- Keeps rain out where a 15 mm lead with a TPU jacket leaves a charging handle.
- Sits in a round pocket, 22 mm across and 16.5 deep. The pocket's floor is the datum.
- A hand-tightened nut closes over it. When home, the nut's inner cone narrows from 23 mm at 19 above the floor to 17 mm at 22; a 17 mm hole continues to 23.5.
- The lead's pull is taken elsewhere, but the lead flexes daily.
- IP44, sun, -25 to +50 °C.
- One per handle, 30,000 a year.

A lead that flexes needs a seal that follows it, so this is a thick sleeve of EPDM, which stays soft in the cold and stands weather.

The bore is 14.2 mm, 0.8 under the lead, so the sleeve already hugs the jacket before the nut goes on. The outside is 22 mm, to fill the pocket; stretched over the lead it swells to about 22.5 mm, so it has to be pressed in. The sleeve is 23.5 mm long, so 7 mm stands out for the nut to work on.

The last 2.2 mm taper to 17.5 mm, so the nut's cone finds the end and slides over it rather than catching a square edge. As the nut comes home, the cone presses the shoulder behind the taper inwards by about 2.1 mm a side, which closes the rubber on the jacket. That is a strong local squeeze; the tightening torque needs trying on the real lead. The flat foot makes a simple parting face.

The part in build123d (millimetres):

```python
"""Bush. The pocket's floor is at z = 2.5, and z points out towards the nut."""

from build123d import *

LEAD_D = 15
END_WALL = 2.5
GRIP_BORE = LEAD_D - 0.8
NUT_SHELF = 26
BUSH_D = 22


def turned(*profile):
    """A round body from (diameter, z) corners."""
    with BuildPart() as body:
        with BuildSketch(Plane.XZ):
            Polygon(*[(d / 2, z) for d, z in profile], align=None)
        revolve(axis=Axis.Z)
    return body.part


result = turned((GRIP_BORE, END_WALL), (BUSH_D, END_WALL), (BUSH_D, NUT_SHELF - 2.2), (LEAD_D + 2.5, NUT_SHELF), (GRIP_BORE, NUT_SHELF))
```
